A pump rotor hangs on this shaft, which floats in magnets at 50,000 rpm. Distances run down from the underside of the rotor's hub.

- Hub: aluminium, 12 mm thick, 20 mm bore, 54 mm recess beneath; speed and heat open the bore by up to 0.07 mm. An M12 screw from above ends at 5.
- Fixed retainer, 33 mm bore, from 5 to 8.
- Upper backup bearing: 25 mm bore, 8 to 15.
- Magnet and sensor rings: 20 mm bore, 25 to 126, clamped by an M20 x 1 nut 4.5 mm high.
- Two lower backup bearings: 15 mm bore, 133.5 to 143.5.
- Below them a 0.5 mm shim, picked from 0.3 to 0.7 mm to centre the disc between its poles, and a thrust disc, 10 mm bore, ending at 159.9; an M6 screw from below clamps both.
- In the backup bearings: 0.125 mm radial play, 0.2 mm end play each way.
- Motor torque up to 0.1 N m; full-speed landings; 1,200 a year.

Landings call for hard journals, and the fits for ground ones. I turn the shaft from 42CrMo4, harden it and grind the seats true to each other.

The rings slide on from below against a shoulder at 25 mm. Their seat is 19.98 mm. The journals are 24.75 and 14.75 mm, which gives the 0.125 mm play. A shoulder 0.2 mm above the lower bearings and another for the shim set the end play.

The hub sits on a 36 mm collar, 4 mm thick, 1 mm clear of the retainer. The spigot is 20.09 mm, so it still grips after the bore opens by 0.07. It is 11 mm long, 1 mm short of the hub's top, so the screw clamps the hub and not the spigot.

The tail likewise ends 2 mm inside the disc. At 10.01 mm it holds the disc without play.

In a plain corner a grinding wheel leaves a radius, and the hub, the rings and the shim would ride on it and not sit square on their shoulders. So each of these three corners has a relief groove 0.2 mm deep into seat and shoulder. It runs 1 mm along the seat and 0.5 mm along the shoulder, but only 0.2 mm along both at the shim, so that the tail still centres the thinnest one, of 0.3 mm. The wheel's corner must be dressed to a radius below 0.2 mm there, and below 0.5 mm at the other two.

CAD program (build123d, mm):

```python
"""Shaft, upright: z = 0 is the tail's lower end, and the hub's underside is at z = 157.9."""

from math import radians, tan
from build123d import *

FIT = 0.04
TIGHT = 0.09  # interference in aluminium that speed and heat open by 0.07 at most
PITCH = {2: 0.4, 2.5: 0.45, 3: 0.5, 4: 0.7, 5: 0.8, 6: 1, 8: 1.25, 12: 1.75, 20: 1}
TAP = {2: 5, 2.5: 6, 3: 8, 4: 11, 5: 10, 6: 12, 8: 18}  # depth of blind threads
COVER_T = 10
BASE_H = 114
CAVITY_H = 46
BASE_TOP = COVER_T + BASE_H
HUB_D = 68
WAIST_D = 84
SKIRT_D = 100
SKIRT_H = 64
BLADE_GAP = 1
ROWS = [(6, SKIRT_D, 22, 15), (6, WAIST_D, 24, 17), (8, WAIST_D, 28, 20), (11, HUB_D, 26, 27),
        (14, HUB_D, 20, 50)]  # height, root diameter, blades, angle at the tip
LOWER_STATOR, UPPER_STATOR = (6, WAIST_D, 30), (8, HUB_D, 45)  # room in height, hub, angle
STATORS = [LOWER_STATOR, LOWER_STATOR, UPPER_STATOR, UPPER_STATOR]
ROW_Z = [SKIRT_H + sum(r[0] + s[0] + 2 * BLADE_GAP for r, s in zip(ROWS[:k], STATORS)) for k in range(len(ROWS))]
ROTOR_H = ROW_Z[-1] + ROWS[-1][0]
DRAG_H = 62
DRAG_FLANGE = 8
STACK_Z = BASE_TOP + DRAG_FLANGE
ROTOR_Z = STACK_Z - DRAG_H
CUP_H = 21
HUB_WEB = 12
SPIGOT_D = 20
SPIGOT_H = 11
HUB_THREAD = 19
CUP_Z = ROTOR_Z + ROTOR_H - CUP_H
HUB_Z = CUP_Z - HUB_WEB
COLUMN_FOOT = 9
RADIAL = (8, 7.5, 25.1, 44)
LOWER_RADIAL, UPPER_RADIAL, MOTOR = (*RADIAL, 16), (*RADIAL, 24), (6, 7, 26, 40, 18)
SENSOR_H = 4
SHORT_GAP = 5
LONG_GAP = 11.5
COLUMN_Z = COVER_T + CAVITY_H - COLUMN_FOOT
CARRIER_T = 10
CARRIER_SPIGOT = 9
CARRIER_GAP = 1
CARRIER_Z = COLUMN_Z - CARRIER_T
LAYERS = [SENSOR_H, SHORT_GAP, LOWER_RADIAL[-1], LONG_GAP, MOTOR[-1], LONG_GAP, UPPER_RADIAL[-1], SHORT_GAP, SENSOR_H]
LAYER_Z = [COLUMN_Z + CARRIER_SPIGOT + CARRIER_GAP + sum(LAYERS[:k]) for k in range(len(LAYERS) + 1)]
TOP_BEARING, LOW_BEARING, RADIAL_PLAY, END_PLAY = (25, 37, 7), (15, 24, 5), 0.125, 0.2
TOP_JOURNAL, LOW_JOURNAL = TOP_BEARING[0] - 2 * RADIAL_PLAY, LOW_BEARING[0] - 2 * RADIAL_PLAY
SEAT_D = 20
OVERHANG = 1
COLLAR_D = 36
COLLAR_T = 4
SHAFT_NUT_H = 4.5
TAIL_D = 10
TAIL_GRIP = 0.01
TAIL_SINK = 2
DISC_T = 5
DISC_HUB = 18
AXIAL_GAP = 0.4
POT_H = 11
PILOT_H = 1.5
BEARING_Z = CARRIER_Z + PILOT_H
UPPER_POLE_Z = BEARING_Z - POT_H
DISC_Z = UPPER_POLE_Z - AXIAL_GAP - DISC_T
SHAFT_Z = DISC_Z + TAIL_SINK
SHAFT_NUT_Z = LAYER_Z[0] - OVERHANG - SHAFT_NUT_H
SHAFT_STEPS = [(TAIL_D + TAIL_GRIP, BEARING_Z - END_PLAY), (LOW_JOURNAL, BEARING_Z + 2 * LOW_BEARING[2] + END_PLAY),
               (DISC_HUB, SHAFT_NUT_Z - 0.5), (SEAT_D, LAYER_Z[0] + 1.5), (SEAT_D - FIT / 2, LAYER_Z[-1] + OVERHANG),
               (TOP_JOURNAL, HUB_Z - COLLAR_T), (COLLAR_D, HUB_Z), (SPIGOT_D + TIGHT, HUB_Z + SPIGOT_H)]  # diameter, top
RELIEF = 0.2  # depth of the grinding reliefs, into seat and shoulder
# Reliefs at the shim, the rings and the hub: seat, run along the shoulder, bottom, top
RELIEFS = [(TAIL_D + TAIL_GRIP, 0.2, BEARING_Z - END_PLAY - 0.2, BEARING_Z - END_PLAY + RELIEF),
           (SEAT_D - FIT / 2, 0.5, LAYER_Z[-1] + OVERHANG - 1, LAYER_Z[-1] + OVERHANG + RELIEF),
           (SPIGOT_D + TIGHT, 0.5, HUB_Z - RELIEF, HUB_Z + 1)]
DOWN = (Align.CENTER, Align.CENTER, Align.MAX)
FLIP = Rot(X=180)


def section(*corners):
    """Half section to revolve, from corners (diameter, z) or (diameter, z, chamfer)."""
    with BuildSketch(Plane.XZ) as sketch:
        Polygon(*[(d / 2, z) for d, z, *_ in corners], align=None)
        for d, z, size in (c for c in corners if len(c) == 3):
            chamfer(sketch.vertices().sort_by_distance((d / 2, z))[0], size)
    return sketch.sketch


def drilled(places, d, depth):
    """Blind holes that end in the drill's point."""
    with Locations(*places):
        Cylinder(d / 2, depth, align=DOWN, mode=Mode.SUBTRACT)
        with Locations((0, 0, -depth)):
            Cone(0, d / 2, d / 2 / tan(radians(70)), align=DOWN, mode=Mode.SUBTRACT)


def tap_drill(d, pitch):
    return round(d - pitch + 0.01, 1)


def tapped(places, d, depth=None, pitch=None):
    """Blind threads, drilled three pitches deeper."""
    depth, pitch = depth or TAP[d], pitch or PITCH[d]
    drilled(places, tap_drill(d, pitch), depth + 3 * pitch)
    with Locations(*places):
        Cylinder(d / 2, depth, align=DOWN, mode=Mode.SUBTRACT)


def shaft_section(steps):
    corners, foot = [(0, 0)], 0
    for d, top in steps:
        rise = d - corners[-1][0]
        corners += [(d, foot, 0.3) if rise > 1 else (d, foot + 0.5 * (rise > 0)), (d, top - SHAFT_Z)]
        foot = top - SHAFT_Z
    return section(*corners[:-1], (*corners[-1], 0.5), (0, foot))


with BuildPart() as shaft:
    revolve(shaft_section(SHAFT_STEPS))
    for seat, run, low, high in RELIEFS:
        inner, outer, foot, top = seat - 2 * RELIEF, seat + 2 * run, low - SHAFT_Z, high - SHAFT_Z
        revolve(section((inner, foot), (outer, foot), (outer, top), (inner, top)), mode=Mode.SUBTRACT)
    tapped([Pos(Z=HUB_Z + SPIGOT_H - SHAFT_Z)], 12, HUB_THREAD)
    tapped([FLIP], 6)

result = shaft.part
```
